A small servo motor hangs shaft down in a robot arm and drives a lifting screw by belt; this part carries the belt on the motor's shaft. The shaft is 8 mm across, ends 25 mm below the motor's mounting face in a 0.8 mm chamfer and has a flat 0.5 mm deep toward its tip, and a plate fills the first 4 mm below that face. The belt is a 9 mm wide GT type of 3 mm pitch, its middle runs 12.5 mm below the face, and the ratio asks for 50 teeth with a guide ring, 42 mm bore and 1 mm thick, pressed on at each end. Torque peaks at 1.33 N m in both directions, the taut belt pulls the shaft sideways with 80 N, speed reaches 4,400 rpm, and 1,500 a year are needed.

Belt pull bends the motor's shaft, so the teeth go next to the motor and the clamping hub goes below them. The other way round, the belt would pull further from the motor's bearing.

The bore is blind. Its floor rests on the shaft's tip, which sets the belt's height without measuring. The reamed 8 mm bore keeps the pulley true at speed.

I turn it from toothed 6061-T6 bar, so no teeth have to be cut. The toothed part is 11 mm wide for the 9 mm belt. At each end a seat of 42.08 mm takes a guide ring with 0.08 mm of press; the tooth roots, at 44.7 mm, stay outside it. The upper end keeps 2 mm from the plate.

The 16 mm hub leaves 4 mm of thread for two M3 set screws, 90° apart. One bears on the flat, where peak torque makes 1.33 / 0.0035 = 380 N. The pulley is tumbled and anodised.

The model, in CadQuery:

```python
"""Lift motor pulley. z runs up toward the motor from the underside of the teeth, 18 mm below the motor's mounting face."""

from math import acos, atan2, cos, degrees, hypot, pi, radians, sin, sqrt
import cadquery as cq


def polar(radius, angle, centre=(0, 0)):
    return (centre[0] + radius * cos(radians(angle)), centre[1] + radius * sin(radians(angle)))


def tip_diameter(teeth, pitch):
    return round(teeth * pitch / pi - 2 * CORD_HEIGHT[pitch], 2)


LARGE_PRESS = 0.08
EDGE = 0.4  # chamfer of turned edges
LEAD_IN = 0.5  # chamfer of milled seats
REAM_STOCK = 0.2
REAM_RUN_ON = 0.7
PLATE = 4
FRAME_40 = dict(square=40, pilot=30, spigot=2.5, circle=46, flange=6, shaft=8, reach=25, rotor=20, brake=27, encoder=20)
FRAME_HEIGHT = 55
CORD_HEIGHT = {3: 0.38, 5: 0.57}
GROOVE = {3: (1.15, 0.87, 1.54, 0.3), 5: (1.97, 1.47, 2.57, 0.5)}  # the GT form: depth, and the radii of root, flank and tip
LIFT_TEETH = (60, 50)
LIFT_LEVEL = 41
LIFT_FACE = 11
FLANGE = 1
LARGE_FLANGE = (52, 42)
LARGE_SEAT = LARGE_FLANGE[1] + LARGE_PRESS
LIFT_BORE_FLOOR = FRAME_HEIGHT + PLATE - FRAME_40["reach"] - LIFT_LEVEL
PULLEY_FLOOR, SET_SCREW_LEVEL, SET_SCREW_ANGLES, LIFT_HUB = 1.5, -4.5, (0, 90), 16


def toothed_outline(teeth, pitch):
    """A GT pulley's section: each groove has a round root and two flanks that are struck from the tip line; the teeth have rounded tips."""
    depth, root, flank, tip = GROOVE[pitch]
    rim, sunk, half = tip_diameter(teeth, pitch) / 2, depth - root, 180 / teeth
    aside = sqrt((flank - root) ** 2 - sunk**2)

    # the tip's rounding touches the rim from inside and the flank from outside
    flank_centre = (rim, -aside)
    reach, inner = hypot(rim, aside), rim - tip
    mouth = degrees(atan2(-aside, rim) + acos((inner**2 + reach**2 - (flank + tip) ** 2) / (2 * inner * reach)))
    tip_centre = polar(inner, mouth)
    flank_start = degrees(atan2(aside, -sunk))
    flank_end = degrees(atan2(tip_centre[1] + aside, tip_centre[0] - rim))

    # ends and midpoints of the arcs, by turns
    side = [
        polar(flank, flank_start, flank_centre),
        polar(flank, (flank_start + flank_end) / 2, flank_centre),
        polar(flank, flank_end, flank_centre),
        polar(tip, (flank_end - 180 + mouth) / 2, tip_centre),
        polar(rim, mouth),
    ]
    one_pitch = [(x, -y) for x, y in reversed(side)] + [(rim - depth, 0)] + side + [polar(rim, half)]
    points = [
        polar(hypot(x, y), degrees(atan2(y, x)) + (2 * k + 1) * half)
        for k in range(teeth)
        for x, y in one_pitch
    ]

    outline = cq.Workplane("XY").moveTo(*points[0])
    for middle, end in zip(points[1::2], points[2::2] + points[:1]):
        outline = outline.threePointArc(middle, end)
    return outline.close()


teeth = toothed_outline(LIFT_TEETH[1], 3).extrude(LIFT_FACE)

flange_seats = (
    cq.Workplane("XY", origin=(0, 0, -FLANGE))
    .circle(LARGE_SEAT / 2)
    .extrude(LIFT_FACE + 2 * FLANGE)
    .faces("<Z or >Z")
    .edges()
    .chamfer(FLANGE / 5)
)

hub_end = LIFT_BORE_FLOOR - PULLEY_FLOOR
hub = (
    cq.Workplane("XY", origin=(0, 0, hub_end))
    .circle(LIFT_HUB / 2)
    .extrude(-FLANGE - hub_end)
    .edges("<Z")
    .chamfer(EDGE)
)

# a blind H7 hole with a lead-in at its mouth and its drill running on
shaft, mouth, floor = FRAME_40["shaft"] / 2, LIFT_FACE + FLANGE, LIFT_BORE_FLOOR + REAM_RUN_ON
bore = (
    cq.Workplane("XZ")
    .polyline([
        (0, mouth),
        (shaft + LEAD_IN, mouth),
        (shaft, mouth - LEAD_IN),
        (shaft, floor),
        (shaft - REAM_STOCK / 2, floor),
        (shaft - REAM_STOCK / 2, LIFT_BORE_FLOOR),
        (0, LIFT_BORE_FLOOR),
    ])
    .close()
    .revolve(360, (0, 0), (0, 1))
)

pulley = teeth.union(flange_seats).union(hub).cut(bore)

set_screw = cq.Workplane("YZ", origin=(0, 0, SET_SCREW_LEVEL)).circle(3 / 2).extrude(LIFT_HUB)
for angle in SET_SCREW_ANGLES:
    pulley = pulley.cut(set_screw.rotate((0, 0, 0), (0, 0, 1), angle))

result = pulley
```
